A C-mount camera has to hang on the end of a lens tube, square and free to be set at any rotation. The tube is 40 mm outside and 30 mm inside, with an M3 set screw 6 mm from its end; the camera is a 50.6 mm square box of 0.27 kg, with a 1 inch × 32 thread through its 5 mm thick front. The adapter must be tightened into the camera with a tool, let the image through to the sensor 17.5 mm behind the camera's face, and give no stray reflections. Indoor use, two a year.

This is a stepped ring, so it is turned from 6061-T6 bar and anodised black against reflections. A spigot of 29.96 mm goes 10 mm into the tube, deep enough for the set screw at 6 mm, and lets the camera turn before it is fixed. The 32 mm collar stops against the tube's end and sets the camera square.

The C-mount nose is 4 mm long, so it stays inside the 5 mm front. A 1.5 mm relief at its root lets the collar seat fully on the camera's face, and leaves about two full turns of thread. A bore of 20 mm passes the image and leaves 2.1 mm of wall under the relief.

The collar is 11 mm long. That keeps four 3 mm holes for a pin spanner accessible between the tube and the wider camera. They are only 2 mm deep and don't reach the bore.

The part in CadQuery (millimetres):

```python
"""Camera adapter."""

import cadquery as cq

POINT = 0.3  # a 118 degree drill's point, in diameters
TUBE_BORE = 30
NECK_HOLE = 3
NECK_HOLE_AT = 6
NECK_HOLE_DEEP = 2
NECK_D = 32
NECK_L = 11
C_MOUNT = 25.4
C_LENGTH = 4

ADAPTER_IN, ADAPTER_BORE, C_RELIEF = 10, 20, (24.2, 1.5)
ADAPTER = [
    (ADAPTER_BORE / 2, -ADAPTER_IN),
    (TUBE_BORE / 2 - 0.5, -ADAPTER_IN),
    (TUBE_BORE / 2 - 0.02, 0.5 - ADAPTER_IN),
    (TUBE_BORE / 2 - 0.02, 0),
    (NECK_D / 2, 0),
    (NECK_D / 2, NECK_L),
    (C_RELIEF[0] / 2, NECK_L),
    (C_RELIEF[0] / 2, NECK_L + C_RELIEF[1]),
    (C_MOUNT / 2, NECK_L + C_RELIEF[1]),
    (C_MOUNT / 2, NECK_L + C_LENGTH - 0.6),
    (C_MOUNT / 2 - 0.6, NECK_L + C_LENGTH),
    (ADAPTER_BORE / 2, NECK_L + C_LENGTH),
]

adapter = cq.Workplane("XZ").polyline(ADAPTER).close().revolve(360, (0, 0), (0, 1))

# blind hole in the neck, with the drill's point
drill = (
    cq.Workplane("XY", origin=(0, 0, NECK_HOLE_AT))
    .polyline([
        (NECK_D / 2, 0),
        (NECK_D / 2, NECK_HOLE / 2),
        (NECK_D / 2 - NECK_HOLE_DEEP, NECK_HOLE / 2),
        (NECK_D / 2 - NECK_HOLE_DEEP - POINT * NECK_HOLE, 0),
    ])
    .close()
    .revolve(360, (0, 0), (1, 0))
)
for angle in (0, 90, 180, 270):
    adapter = adapter.cut(drill.rotate((0, 0, 0), (0, 0, 1), angle))

result = adapter
```
